We need the cover that closes the outer end of a wall-side flush actuator. Datum: the housing's rim, z = 0, on the plunger's axis; y runs toward the wall.

- Rim: 73.4 x 95 mm, from y -38 to 57, crowned sides (radius 220 mm in front, 350 mm at the sides, 500 mm at the back), 10 mm corners, 1.8 mm wall with 1 degree of draft inside, narrowing downward, with a 1 mm visible seam. A rubber bead 0.9 mm wide and 3.6 mm high stands on it.
- Two M4 standoffs end at x ±28.6, y 9, z 10.8. Their countersunk screws carry 4 x 1 O-rings.
- A button, 55.5 x 18 mm, passes at y -20. Its rim, 1.2 mm wider all round, stops at z 17.7. It runs in a well, and a foam ring round the well's mouth, from 1.6 to 4.6 mm outside the button, is squeezed from 3 to 2 mm against the cover's underside.
- A battery tray 57.4 mm wide slides out between y 22.3 and 51.8. Its cap, 5 mm deep with its seal, ends flush and is held by an M4 screw at y 24.

Sideways shoves reach 200 N at z 6. It is sprayed and wiped daily, and must match chromed fittings. 40,000 a year.

Zinc, die cast and chromed, gives the finish and the strength at 40,000 a year. Walls are 1.8 mm with 1.5 degrees of draft outside.

Lips on all four sides reach 3 mm into the housing with 0.12 to 0.15 mm play, so a shove goes into the housing's walls and not only into the long standoffs. The lips and a 0.7 mm skirt also form the groove for the bead, which is squeezed from 3.6 to 3 mm. The lips run along only about half of the rim; between them the groove is open inward, and the bead is held by its squeeze alone.

The button's opening is 0.5 mm larger than the button all round. That leaves about 0.65 mm of edge for its rim to stop under.

A 5 mm recess takes the tray's cap. Bosses under its floor stand on the standoffs, and countersinks with a throat hold the O-rings. The tray's screw enters a blind boss, so no water passes its thread. The opening's front edge is bevelled both ways to lead the cells past.

The model, in CadQuery:

```python
"""Cover. The origin is on the plunger's axis, 126.5 below the housing's rim: z here is the brief's z plus 126.5."""

import cadquery as cq

WALL = 1.8
COVER_DRAFT = 1.5
EDGE_R = 2.5
ROOT_R = 0.4  # at the roots of ribs and bosses
RIM_Z = 126.5
SEAM = 1
TOP_Z = 146
HALF_W, FRONT_Y, CORNER_R = 36.7, -38, 10
BACK_Y = 57
FRONT_CROWN, SIDE_CROWN, BACK_CROWN = 220, 350, 500
COVER_Z = RIM_Z + SEAM
CEILING_Z = TOP_Z - WALL
SKIRT_T = 0.7
REBATE_H = 2
PILOT_PLAY, PILOT_T, PILOT_Z = 0.2, 1.1, 123.5  # lips of the cover that enter the housing
SCREW_X = 28.6
SCREW_Y = 9
BOSS_Z = 57.3
COVER_SCREWS, TRAY_SCREW = [(-SCREW_X, SCREW_Y), (SCREW_X, SCREW_Y)], (0, 24)  # the tray's screw stands inside its seal, between the cells
STANDOFF_L = 80
RECESS_Z = 141
RECESS_Y = 2.5
RECESS_INSET = 2.5
OPENING_Y, OPENING_LEAD = 21.5, 0.7  # clears the tray's cells, which reach forward to y 22.3
TRAY_TAP, TRAY_DRILL, TRAY_BOSS_Z = 8.1, 9.2, 129.8  # blind, so that no water passes the tray screw
BUTTON_W = 55.5
BUTTON_R = 4.5
BUTTON_D = 18
BUTTON_Y = -20
CELL_X = 14.2
CELL_Y = 37.3
TROUGH_R = 13.3
TRAY_WALL = 1.2


def level(z, y=0):
    return cq.Workplane("XY", origin=(0, y, z))


def turned(points):
    """A body of revolution about z from its (radius, z) corners."""
    return cq.Workplane("XZ").polyline(points).close().revolve(360, (0, 0, 0), (0, 1, 0))


def new_edges(body, *parts):
    """The edges of a body that lie on no edge of the parts it was made from."""
    old = cq.Compound.makeCompound([edge for part in parts for edge in part.edges().vals()])
    return body.edges().filter(lambda e: old.distance(cq.Vertex.makeVertex(*e.positionAt(0.5).toTuple())) > 1e-3)


def plan(inset=0):
    """The outline at the seam: four crowned sides with round corners."""
    outline = cq.Sketch().push([(0, FRONT_Y + FRONT_CROWN)]).circle(FRONT_CROWN - inset)
    for centre, crown in ((0, BACK_Y - BACK_CROWN), BACK_CROWN), ((HALF_W - SIDE_CROWN, 0), SIDE_CROWN), ((SIDE_CROWN - HALF_W, 0), SIDE_CROWN):
        place = cq.Location(cq.Vector(*centre, 0), cq.Vector(0, 0, 1), -45)
        outline = outline.reset().push([place]).circle(crown - inset, mode="i")
    return outline.reset().vertices().fillet(CORNER_R - inset).reset()


def cap_plan(inset=0, front=RECESS_Y):
    return (
        plan(RECESS_INSET + inset)
        .push([(0, front + inset + 50)])
        .rect(100, 100, mode="i")
        .reset()
        .vertices("<Y")
        .fillet(5 - inset)
        .reset()
    )


def button_plan(grow=0):
    return cq.Sketch().rect(BUTTON_W + 2 * grow, BUTTON_D + 2 * grow).vertices().fillet(BUTTON_R + grow).reset()


def pilots():
    """Lips inside the four sides of the cover: they locate it in the housing and, along their length, are the inner wall of the gasket's groove."""
    outer = level(PILOT_Z).placeSketch(plan(WALL + PILOT_PLAY)).extrude(CEILING_Z + 0.5 - PILOT_Z, taper=-1.5)
    inner = level(PILOT_Z).placeSketch(plan(WALL + PILOT_PLAY + PILOT_T)).extrude(TOP_Z - PILOT_Z, taper=1)
    lengthwise = level(TOP_Z).rect(20, 130).extrude(PILOT_Z - TOP_Z, taper=1)
    crosswise = level(TOP_Z, 16).rect(90, 52).extrude(PILOT_Z - TOP_Z, taper=1)
    return outer.cut(inner).intersect(lengthwise.union(crosswise))


def cover_room():
    room = (
        level(COVER_Z)
        .placeSketch(plan(WALL))
        .extrude(CEILING_Z - COVER_Z, taper=COVER_DRAFT)
        .faces(">Z")
        .edges()
        .fillet(EDGE_R - WALL)
    )
    # back of the recess
    recess = level(TOP_Z, RECESS_Y - WALL + 30).rect(90, 60).extrude(RECESS_Z - WALL - TOP_Z, taper=3)
    room = new_edges(room.cut(recess), room, recess).fillet(ROOT_R)
    # bosses that stand on the standoffs
    bosses = (
        level(RECESS_Z)
        .pushPoints([(x * 1.1, y) for x, y in COVER_SCREWS])
        .slot2D(0.2 * SCREW_X + 9, 9)
        .extrude(BOSS_Z + STANDOFF_L - RECESS_Z, taper=2)
    )
    room = new_edges(room.cut(bosses), room, bosses).fillet(ROOT_R)
    # rebate for the gasket
    rebate = level(COVER_Z).placeSketch(plan(SKIRT_T)).extrude(REBATE_H, taper=COVER_DRAFT)
    return room.union(rebate)


def countersink(top):
    """For an M4 head that presses a 4 x 1 O-ring into the throat."""
    return turned([(0, top), (4.55, top), (3.05, top - 1.5), (3.05, top - 2.9), (2.25, top - 2.9), (2.25, top - 5), (0, top - 5)])


def tapped(thread, drill):
    """A blind M4 hole, down from z = 0."""
    return turned([(0, 0), (2, 0), (2, -thread), (1.65, -thread), (1.65, -drill), (0, -drill - 1)])


def tray_opening():
    """Its front edge is bevelled both ways, and leads the cells past."""
    reach = TROUGH_R + TRAY_WALL + 0.4
    front, back = OPENING_Y - OPENING_LEAD, CELL_Y + reach
    opening = (
        level(RECESS_Z - WALL, (front + back) / 2)
        .rect(2 * (CELL_X + reach), back - front)
        .extrude(WALL)
        .edges("|Z and >Y")
        .fillet(reach)
        .edges("|Z and <Y")
        .fillet(4)
    )
    bevel = (
        cq.Workplane("YZ", origin=(0, OPENING_Y, RECESS_Z - WALL / 2))
        .polyline([(0, 0), (-2 * OPENING_LEAD, WALL), (-2 * OPENING_LEAD, -WALL)])
        .close()
        .extrude(HALF_W, both=True)
    )
    return opening.cut(bevel)


def tray_boss():
    boss = turned([(0, RECESS_Z), (4.3 - OPENING_LEAD, RECESS_Z), (4.3, RECESS_Z - WALL / 2), (4, TRAY_BOSS_Z + OPENING_LEAD),
                   (4 - OPENING_LEAD, TRAY_BOSS_Z), (0, TRAY_BOSS_Z)]).translate((*TRAY_SCREW, 0))
    # web to the front edge of the opening
    web = (
        level(RECESS_Z, OPENING_Y - 1)
        .placeSketch(cq.Sketch().rect(7, 5).vertices().fillet(1).reset())
        .extrude(-WALL - 2, taper=2)
    )
    return boss.union(web)


def cover_casting():
    cover = (
        level(COVER_Z)
        .placeSketch(plan())
        .extrude(TOP_Z - COVER_Z, taper=COVER_DRAFT)
        .faces(">Z")
        .edges()
        .fillet(EDGE_R)
        .cut(cover_room())
        .union(pilots())
    )
    # the button's rim stops under this opening
    cover = cover.cut(level(CEILING_Z, BUTTON_Y).placeSketch(button_plan(0.5)).extrude(WALL, taper=-2))
    # recess for the tray cap
    recess = (
        level(TOP_Z)
        .placeSketch(cap_plan(), cap_plan(0.2).moved(cq.Location(cq.Vector(0, 0, RECESS_Z - TOP_Z))))
        .loft(ruled=True)
    )
    floor = cq.selectors.BoxSelector((-50, 0, RECESS_Z - 0.1), (50, 60, RECESS_Z + 0.1), boundingbox=True)
    cover = cover.cut(recess).edges(floor).fillet(ROOT_R)
    cover = cover.cut(tray_opening()).union(tray_boss())
    for x, y in COVER_SCREWS:
        cover = cover.cut(countersink(RECESS_Z).translate((x, y, 0)))
    return cover


result = cover_casting().cut(tapped(TRAY_TAP, TRAY_DRILL).translate((*TRAY_SCREW, RECESS_Z)))
```
